Design the side plate of a Mecanum wheel. Two identical plates, one on each end of the hub, hold eight free-turning rollers.

Interfaces, from the axle and the wheel's middle plane:
- Hub faces at ±36 mm, a 34 mm pilot, and six M6 on a 50 mm circle.
- Roller axes cross the middle plane 59.5 mm from the axle, at 45 degrees to it, leaning like a right-hand thread.
- Each roller's fixed spindle is 80 mm long, with square ends tapped M5.
- The tread's radius is 76 mm. Nothing else may touch the floor.

Loads: up to 1050 N radially, almost all on one spindle end at times, and 630 N along the roller's axis at the drive's peak, shared by both ends. Indoor use. 240 plates of this hand a year.

Each spindle end needs a seat square to an axis at 45 degrees. Laser-cutting a star from 4 mm S420MC and bending its eight arms by 45 degrees gives those seats without machining. The tabs are bent one by one, then the plate is zinc-plated.

The disc has a radius of 44 mm, a 34.2 mm centre hole and six 6.6 mm holes. Each tab is 14 mm wide with a 5.3 mm hole. It reaches only 5.5 mm past the roller's axis and has a rounded end, which keeps it about 3.5 mm inside the tread.

The bend is about 12 mm from the spindle. There 1050 N across the tab's width gives about 96 MPa, and half of 630 N through its thickness about 101 MPa. Together that stays below the steel's 420 MPa yield. The load also twists the arm behind the bend, which has to be tested. There 1050 N acts 8.3 mm off the arm's mid-plane, and these 8.7 N m give about 142 MPa of shear in the 14 x 4 mm section. With the direct shear and the drive's thrust that is equivalent to about 320 MPa. Plain S235 would yield there, at 235 MPa, so the plate is of S420MC, which leaves a factor of 1.3 and still bends on an inner radius of one thickness. The plate of the other hand bears the same loads, and its designer is asked for the same steel. Turned over, the same plate fits the other end of the hub.

The part in CadQuery (millimetres):

```python
"""Right hand cheek. Origin: on the axle, in the plate's inner face, 36 from the wheel's middle plane; z points outward."""

import math
import cadquery as cq

ROLLERS = 8
ROLLER_CIRCLE_R = 59.5
SPINDLE_L = 80
CHEEK_T, CHEEK_GAP, CHEEK_R = 4, 72, 44  # S420MC: the twist behind the bend would make S235 yield
TAB_W, TAB_OUT, TAB_HOLE = 14, 5.5, 5.3  # a tab reaches only so far past its roller's axis, and stays 3.5 inside the tread
HUB_PILOT = 34
HUB_CIRCLE = 50
HUB_SCREWS = 6
CLEAR = {2.5: 2.9, 3: 3.4, 4: 4.5, 5: 5.5, 6: 6.6, 8: 9}

t, slant = CHEEK_T, math.sqrt(0.5)
knee = SPINDLE_L / 2 / slant - CHEEK_GAP / 2 + t / 2 * math.tan(math.pi / 8)
root = knee - 1.5 * t * math.tan(math.pi / 8)  # where the bend begins
inner, outer = ROLLER_CIRCLE_R + TAB_OUT - TAB_W, ROLLER_CIRCLE_R + TAB_OUT
near, far = SPINDLE_L / 2 * slant, (SPINDLE_L / 2 + t) * slant  # the tab's two faces, on the roller's axis

# the roller lies at 45 degrees to the axle
roller_end = cq.Plane(
    origin=(ROLLER_CIRCLE_R, far, far - CHEEK_GAP / 2), xDir=(1, 0, 0), normal=(0, 1, 1)
)

# Section of a strip, bent on an inner radius of one thickness
strip = (
    cq.Workplane("YZ", origin=(inner, 0, 0))
    .moveTo(root - t, 0)
    .lineTo(root, 0)
    .tangentArcPoint((root + t * slant, t * slant - t), relative=False)
    .lineTo(near, near - CHEEK_GAP / 2)
    .lineTo(far, far - CHEEK_GAP / 2)
    .lineTo(root + 2 * t * slant, 2 * t * slant - t)
    .tangentArcPoint((root, t), relative=False)
    .lineTo(root - t, t)
    .close()
    .extrude(TAB_W)
)
arm = (
    cq.Workplane("XY")
    .polyline([(0, 0), (CHEEK_R - 2, -6), (outer, 4), (outer, root), (inner, root), (0, root - 2 * t)])
    .close()
    .extrude(t)
    .union(strip)
    .union(cq.Workplane(roller_end).center(TAB_OUT - TAB_W / 2, 0).circle(TAB_W / 2).extrude(-t))
    .cut(cq.Workplane(roller_end).circle(TAB_HOLE / 2).extrude(-t))
)

plate = cq.Workplane("XY").circle(CHEEK_R).extrude(t)
for k in range(ROLLERS):
    plate = plate.union(arm.rotate((0, 0, 0), (0, 0, 1), k * 360 / ROLLERS))
plate = plate.cut(cq.Workplane("XY").circle(HUB_PILOT / 2 + 0.1).extrude(t))
plate = plate.cut(
    cq.Workplane("XY")
    .polarArray(HUB_CIRCLE / 2, 0, 360, HUB_SCREWS)
    .circle(CLEAR[6] / 2)
    .extrude(t)
)

result = plate
```
